A battery door made of 3 mm aluminium sheet, 327 mm long and 92 mm high, is too limp when someone pushes on its middle. Design a stiffener for its inside; each door gets two, one above and one below the pack's handle, so 400 a year.

Measure from the door's inner face and from the latch end of the sheet. The latch body reaches 43 mm along. The hinge leaves cover 298 to 325 mm and pass only 5 mm above or below the stiffener. The battery's face lies 25 mm behind the door. The stiffener is painted with the door and must leave no pocket that can't be coated.

Depth is what stiffens a thin door, so I set a strip of the same 3 mm 5052 sheet on edge and stitch weld it. A flat laser-cut piece has no fold and no closed pocket, so the coating reaches all of it but the edge that stands on the door. Between the stitches that joint is a crevice, so it must be closed on both sides with a paintable seam sealer before the door is painted.

It is 16 mm deep, which leaves 9 mm to the battery. Half the door's height with one rib has a second moment of area of about 4,300 mm⁴, against 104 mm⁴ for the bare sheet: some 40 times as stiff.

It runs for 276 mm, from 48 mm, just past the latch, to 324 mm, alongside the hinge leaves, so the load reaches the hinges without crossing a soft stretch. Over the last 60 mm toward the latch it tapers to 5 mm, since bending fades toward that support. The free corners have a 3 mm radius for hands and paint.

The model, in CadQuery:

```python
"""Hatch rib."""

import cadquery as cq

SKIN = 3
RIB_Y = (-148, 128)
RIB_H = 16
RIB_NOSE = (60, 5)


def make_hatch_rib():
    """Its edge at x = 0 lies on the hatch's inner face, and its depth runs toward -x. It tapers toward the latch, at -y; y = 0 is 196 mm from the latch end of the sheet."""
    return (
        cq.Workplane("XY")
        .polyline([
            (0, RIB_Y[0]),
            (0, RIB_Y[1]),
            (-RIB_H, RIB_Y[1]),
            (-RIB_H, RIB_Y[0] + RIB_NOSE[0]),
            (-RIB_NOSE[1], RIB_Y[0]),
        ])
        .close()
        .extrude(SKIN)
        .edges("|Z")
        .edges("not >X")
        .fillet(3)
    )


result = make_hatch_rib()
```
